- Ties the left and right legs of a drone's welded landing gear and carries a small pump rack.
- Datum: middle of the tube, on its axis.
- Legs: 16 mm tubes whose axes cross this one at x = ±169.9 mm. They lean inward by 8.0 degrees towards the top. Seen from the side, they also lean 31 degrees towards the drone's middle, and the tube is turned about its axis to match.
- Two 16 mm rack rails are welded on at x = ±41 mm, square to it.
- A 3 g landing with drift puts up to 20 N m of bending into each end, if the legs above take no share.
- Legs and rails are 6061 aluminium; the gear is TIG welded, with every joint closed all round.
- Wet, with crop chemicals.
- 800 a year.

The ends are both the highest loaded and the welded places, so the wall is chosen for softened metal. A 16 x 2 mm tube of 6061 sees 20,000 / 275 = 73 MPa. A 1 mm wall would see 120 MPa, above the roughly 115 MPa that 6061 holds as welded. Keeping 16 mm outside matches the legs and rails.

Stock tube is sawn, then both ends are coped to 16.1 mm, tilted 8.0 degrees to follow the legs. The saddles fit closely, which a TIG weld in thin tube needs. Their tips stop 3 mm short of the leg's axis, so they don't end in feather edges that would burn away.

With both ends closed by welds, the air inside would blow through the last bead. A 3.1 mm hole in the underside at mid-length lets it out.

The part in CadQuery (millimetres):

```python
"""Cross tube. x runs along it; z leans with the legs as seen from the side, 31 degrees off plumb."""

import math
import cadquery as cq

DOWEL_D = 3
DOWEL_PLAY = 0.1
GEAR_D = 16
CROSS_WALL = 2
SKID_X, SKID_CORNER_Y = 198, 321
LEG_X = 148
LEG_Y = 138
KNEE_Z = 312
RACK_Z = 179
COPE_TIP, COPE_D, VENT_HOLE_D = 3, GEAR_D + 0.1, DOWEL_D + DOWEL_PLAY


def leg_point(z):
    """The axis of the rear right leg at height z."""
    t = (z - GEAR_D / 2) / (KNEE_Z - GEAR_D / 2)
    return cq.Vector(SKID_X + (LEG_X - SKID_X) * t, SKID_CORNER_Y + (LEG_Y - SKID_CORNER_Y) * t, z)


LEG_WAY = (leg_point(KNEE_Z) - leg_point(RACK_Z)).normalized()
LEG_SPLAY = math.degrees(math.asin(-LEG_WAY.x))


def coped_tube(half, lean, wall):
    tube = (
        cq.Workplane("YZ")
        .circle(GEAR_D / 2)
        .circle(GEAR_D / 2 - wall)
        .extrude(half - COPE_TIP, both=True)
    )
    cope = cq.Workplane("XY").circle(COPE_D / 2).extrude(30, both=True)
    for s in (-1, 1):
        tube = tube.cut(cope.rotate((0, 0, 0), (0, 1, 0), -s * lean).translate((s * half, 0, 0)))
    vent = cq.Workplane("XY").circle(VENT_HOLE_D / 2).extrude(-GEAR_D)
    return tube.cut(vent)  # lets the air out in welding


result = coped_tube(leg_point(RACK_Z).x, LEG_SPLAY, CROSS_WALL)
```
